The lower yoke of a three-phase transformer core closes the magnetic path under three limbs, each 60 mm wide and 80 mm deep, at -120, 0 and 120 mm from mid-length, which carry 1.30 T peak at 50 Hz and lap into it in packets of 2.5 mm. Measured down from the yoke's upper edge, two clamping studs in 10 mm sleeves cross it at 35 mm, 102 mm either side of the middle; an M6 earthing stud crosses at mid-length at 60 mm and must not be enclosed by iron, and the cabinet floor lies at 71 mm. Make 600 a year, with little scrap.

Alternating flux calls for thin sheet, so the yoke is a stack of 0.35 mm M270-35A strips, 300 x 70 mm, sheared from slit coil with about 5% scrap. Each strip has one square and one mitred end and is turned about every seven sheets to lap with the outer limbs. Every second packet has a V, 60 mm wide and 30 deep, for the middle limb's point.

The height follows from the stud holes. At 10.5 mm they leave 59.5 mm of iron, nearly the limb's 60.

The earthing stud gets an open V notch in the lower edge, 36 mm wide and 18 deep, which clears it by 2.7 mm. That leaves 52 mm at mid-length, the limb's point included. The most flux that crosses there, from one outer limb to the other, is 0.866 of a limb's, so the average density is 1.30 x 0.866 x 60 / 52 = 1.30 T, no more than in the limbs.

The model, in FreeCAD:

```python
"""Bottom yoke, drawn upside down: z runs down from its upper edge."""

import FreeCAD as App
import Part
from FreeCAD import Vector

LIMB, LIMB_PITCH, YOKE, STACK = 60, 120, 70, 80
CORE_L = 2 * LIMB_PITCH + LIMB
CORE_Z = 1
PACKET = 2.5
STAGGER = 0.3  # the yoke strips' square ends stop a little short of the limbs' edges
STUD_X, STUD_HOLE = 102, 10.5
LOW_Z = CORE_Z + YOKE / 2
LINK_NOTCH = 18


def prism(points, rear, depth):
    """A profile of (x, z) points, extruded forwards from its rear face."""
    corners = [Vector(x, rear, z) for x, z in points]
    face = Part.Face(Part.makePolygon(corners + corners[:1]))
    return face.extrude(Vector(0, -depth, 0))


def packets(points, first):
    """Every second packet of sheets."""
    return [prism(points, STACK / 2 - k * PACKET, PACKET) for k in range(first, round(STACK / PACKET), 2)]


def yoke(stud_z):
    """As drawn it stands on the windows, lapped with the limbs; both studs pass through every strip."""
    end = CORE_L / 2
    square = end - STAGGER
    mitre = LIMB_PITCH - LIMB / 2

    # Each strip has one square and one mitred end, and is turned about in every second packet.
    # The middle limb's points reach into the first set only.
    strips = packets(
        [
            (-square, 0),
            (-LIMB / 2, 0),
            (0, LIMB / 2),
            (LIMB / 2, 0),
            (mitre, 0),
            (end, LIMB),
            (end, YOKE),
            (-square, YOKE),
        ],
        0,
    )
    strips += packets([(-mitre, 0), (square, 0), (square, YOKE), (-end, YOKE), (-end, LIMB)], 1)
    stack = strips[0].multiFuse(strips[1:]).removeSplitter()

    for x in (-STUD_X, STUD_X):
        stack = stack.cut(Part.makeCylinder(STUD_HOLE / 2, STACK, Vector(x, -STACK / 2, stud_z), Vector(0, 1, 0)))
    return stack


stack = yoke(CORE_Z + YOKE - LOW_Z)
notch = prism([(-LINK_NOTCH, YOKE), (0, YOKE - LINK_NOTCH), (LINK_NOTCH, YOKE)], STACK / 2, STACK)

result = stack.cut(notch).removeSplitter()
Part.show(result)
```
